A countershaft in a robot's roll gearbox must have its distance from a large gear set at assembly, so that the mesh has no play. This piece holds the shaft's rear bearing and allows that setting, by at least 0.1 mm either way.

From the outer face of the 20 mm aluminium wall:
- the wall has a 32 mm bore, with a recess 38.2 mm wide and 3 mm deep at the outer face;
- the bearing, 10 x 26 x 8 mm, lies from 12 to 20 mm deep, with 0.3 mm of end float behind it;
- two M5 screws, 23 mm either side of the bore's axis, carry 15 mm washers for clamping;
- the shaft's front bearing sits in a like cup at the gearbox's other end, and the offsets of both must always point the same way, so that the shaft moves without tilting.

The bearing load is 1.1 kN at peak. Grease fills the inner side and must stay in. Setting is done from outside, with the gearbox closed. 500 a year.

The simplest fine adjustment is an eccentric: a round cup that turns in the wall, with its bearing seat bored 0.15 mm off centre. With the offset square to the line of centres at the start, a quarter turn either way moves the shaft by the full 0.15 mm.

I turn it from C45, which keeps a 2.85 mm wall round the bearing at the thinnest place. The outside is 31.98 mm, so it turns in the bore with almost no shake. The seat is 8.3 mm deep, for the bearing and its float, and a 21 mm relief behind it keeps the inner ring free.

The 38 mm flange stands 0.2 mm proud of the wall. The washers therefore press on it first and lock the setting. Two 3 mm holes in the closed end take a pin spanner. They lie in line with the offset but look the same either way round, so they alone don't show to which side the seat is offset. Set opposite to the front cup, it would put the shaft's ends 0.3 mm out of line. The closed end therefore has a 1 mm punched dot, 12 mm from the axis on the side of the offset, where the washers don't cover it. I ask the front cup's designer for the same dot, and the two are set and kept pointing the same way. The closed end and an O-ring groove, 29 mm in diameter, keep the grease in.

The model, in FreeCAD:

```python
"""Rear cup."""

import FreeCAD as App
import Part
from FreeCAD import Vector

LEAD_IN = 0.5
RING_FIT = 0.01
END_FLOAT = 0.3
ECCENTRIC = (0, 0.15)
ECCENTRIC_FIT = 0.02
WALL_REAR = 108
WALL_FRONT = 128
COUNTER_Y = 120
CUP_D = 32
CUP_FLANGE = 38
CUP_SUNK = 3
CUP_PROUD = 0.2
REAR_CUP = (WALL_FRONT - WALL_REAR, COUNTER_Y - END_FLOAT - WALL_REAR)


def groove(d, a, b):
    ring = Part.makeCylinder(d / 2 + 2.5, b - a, Vector(0, 0, a))
    return ring.cut(Part.makeCylinder(d / 2, b - a, Vector(0, 0, a)))


CUP_BORE, CUP_GROOVE = 26 - RING_FIT, (29, 4.5, 7.15)
CUP_PINS = [(0, 8), (0, -8)]  # for a pin spanner
CUP_DOT = (0, 12)  # punched on the side of the seat's offset, so that both cups are set alike


def cup_blank(rim, floor):
    flange, r = CUP_FLANGE / 2, (CUP_D - ECCENTRIC_FIT) / 2
    blank = Part.makeCylinder(flange, CUP_SUNK + CUP_PROUD, Vector(0, 0, -CUP_PROUD))
    blank = blank.fuse(Part.makeCylinder(r, rim - 0.5 - CUP_SUNK, Vector(0, 0, CUP_SUNK)))
    blank = blank.fuse(Part.makeCone(r, r - 0.5, 0.5, Vector(0, 0, rim - 0.5))).removeSplitter()
    return blank.cut(Part.makeCylinder(10.5, rim - floor + 1.5, Vector(0, 0, floor - 1.5)))


def cup_seat(rim, floor):
    """The bore for the ring and its lead-in."""
    r = CUP_BORE / 2
    return [
        Part.makeCylinder(r, rim - LEAD_IN - floor, Vector(*ECCENTRIC, floor)),
        Part.makeCone(r, r + LEAD_IN, LEAD_IN, Vector(*ECCENTRIC, rim - LEAD_IN)),
    ]


def eccentric_cup(rim, floor):
    part = cup_blank(rim, floor)
    part = part.cut(groove(*CUP_GROOVE))
    for tool in cup_seat(rim, floor):
        part = part.cut(tool)
    for pin in CUP_PINS:
        part = part.cut(Part.makeCylinder(3 / 2, 4 + CUP_PROUD, Vector(*pin, -CUP_PROUD)))
    part = part.cut(Part.makeCone(0.5, 0, 0.5, Vector(*CUP_DOT, -CUP_PROUD)))
    return part.removeSplitter()


result = eccentric_cup(*REAR_CUP)
Part.show(result)
```
